A hand lever under the top of a tubular steel handle lowers a lift table by pulling a cable. It turns on a cross pin held by two equal side plates, and this is the side plate.

Datum: the pin axis, seen from the front, with the lever pointing left.

- Lever: 10 mm thick, 9 mm radius round the pin. It swings up by 17 degrees.
- Cable: pulls down 20 mm left of the axis. Its 7 mm nipple sits on top of the lever and must be easy to reach.
- Cable block: steel, 12 mm thick, from 9 to 27 mm below the axis and from 31 mm left to 14 mm right. It is fixed to the handle and carries both plates.
- Handle leg: its inner side is 14 mm to the right. From 10 mm below the axis upward it curves over the lever with a 49 mm inside radius.
- Pin: 6 mm slotted spring pin, 20 mm long.
- A 100 N squeeze puts about 525 N on the pin.

4,000 a year.

Both plates lie against the 12 mm block, so the 10 mm lever gets 1 mm of play on each side. At 4 mm thick the pair is 20 mm across, the length of the pin. Pressure at the pin is 263 / (6 x 4) = 11 MPa, so S235 is enough. The plate is flat: laser-cut, welded to the block, and drilled for the pin through both plates afterwards so that the holes line up.

The hole is 9.5 mm above the block, 0.5 mm higher than the datum. At 9 mm, the lever's own radius, there would be no gap between lever and block. Paint or a slightly low hole would make the lever rub or stick, and a lever that sticks up keeps the table sinking. Paint on both takes about 0.2 mm of the gap, which leaves 0.3 mm for a low hole. At rest the lever dips by 0.9 degrees, onto the left end of the block. The model shows the hole, but it must be left out of the laser cut.

The lower part covers the block's full height and goes 3 mm past its left end, which leaves a ledge for the weld. On the right a straight edge ends in line with the inner side of the handle leg but does not touch it: the tube is round, 32 mm across, and the plates lie 6 to 10 mm off its middle, where the gap is 1.2 to 3.5 mm. Above that the edge leans inward, because the tube begins to curve there.

On the left the outline slopes from the top of the block up to the pin. At the cable it is only about 1 mm above the centre of the hole, so the nipple on top of the lever stays open to the fingers. Corners are rounded by 2 mm.

The model, in build123d:

```python
"""Lever cheek."""

from build123d import *

STRIP = 4
ROLL_PIN = 6
HANDLE_D = 32
HANDLE_R = 65
HANDLE_Y = 186
LEVER_AT = (156, -55)
LEVER_R = 9
LEVER_PLAY = 0.5  # between lever and block; the pin hole is drilled this much higher, after welding
LEVER_ARM = 20
BOSS = (20, 12)
BOSS_L = 18


def outline(*points, radius=0):
    with BuildSketch() as sketch:
        Polygon(*points, align=None)
        if radius:
            fillet(sketch.vertices(), radius)
    return sketch.sketch


def plate(shape, thickness, holes=()):
    """A flat piece about its middle plane; holes are (x, y, diameter)."""
    with BuildPart() as piece:
        with BuildSketch():
            add(shape)
            for x, y, d in holes:
                with Locations((x, y)):
                    Circle(d / 2, mode=Mode.SUBTRACT)
        extrude(amount=thickness / 2, both=True)
    return piece.part


leg = HANDLE_Y - HANDLE_D / 2 - LEVER_AT[0]
left, low = -LEVER_ARM - BOSS[0] / 2 - STRIP, -LEVER_R - BOSS_L

result = plate(outline((left, low), (leg, low), (leg, -HANDLE_R - LEVER_AT[1]), (7, 11), (-8, 11), (left, -LEVER_R),
                     radius=2), STRIP, [(0, LEVER_PLAY, ROLL_PIN)])
```
